Above a drone's battery, a shelf carries a round satellite receiver, 76 mm across and 49 g, centred at (0, 22), x to port and y aft of the craft's centre. It stands on four M3 posts at (±36, -10) and (±29, 70) and holds one more M3 post, for the roof screw, at (0, 84). The battery's top is 3.4 mm below and pushes up through a soft pad with under 20 N; two roof tabs, 44 mm wide, come down on the shelf between y = -28 and -20 when a hand presses the shell, and the shell's lugs are lowered past it outside x = ±37, at y = 0 to 8 and 74 to 82. Twenty are needed a year, for use outdoors under the shell.

The loads are a 49 g receiver, the pad's push and now and then a hand on the roof. A flat 2 mm plate of FR4 on four posts serves. It is cut like a bare circuit board, and it does not conduct, which suits a shelf under an antenna.

The outline follows its neighbours. At the front posts it is 82 mm wide, which leaves 5 mm from hole centre to edge. It then draws in to 68 mm, so that the shell's lugs pass with 3 mm to spare. The receiver overhangs this part by 4 mm a side, which does no harm.

The front runs forward to y = -28 and is about 48 mm wide there, to catch both roof tabs. The rear tapers to a tongue round the roof post.

Five 3.4 mm holes are all the machining inside the outline, and the corners are rounded to 3 mm.

CAD program (CadQuery, mm):

```python
"""Deck. The top plate over the battery, which carries the satellite receiver."""

import cadquery as cq

M3_CLEAR = 3.4
PLATE_T, PLATE_CORNER = 2, 3
STANDOFFS = [(side * x, y) for x, y in ((36, -10), (29, 70)) for side in (1, -1)]
DECK_OUTLINE = [(25, -28), (41, -15), (41, -6), (34, -1), (34, 76), (9, 92)]
ROOF_POST = (0, 84)


def both_sides(half):
    """A closed outline from its port half, given front to rear."""
    return [*half, *((-x, y) for x, y in reversed(half))]


deck = (
    cq.Workplane("XY")
    .polyline(both_sides(DECK_OUTLINE))
    .close()
    .extrude(PLATE_T)
    .edges("|Z")
    .fillet(PLATE_CORNER)
    .faces(">Z")
    .workplane(origin=(0, 0, 0))
    .pushPoints([*STANDOFFS, ROOF_POST])
    .hole(M3_CLEAR)
)

result = deck
```
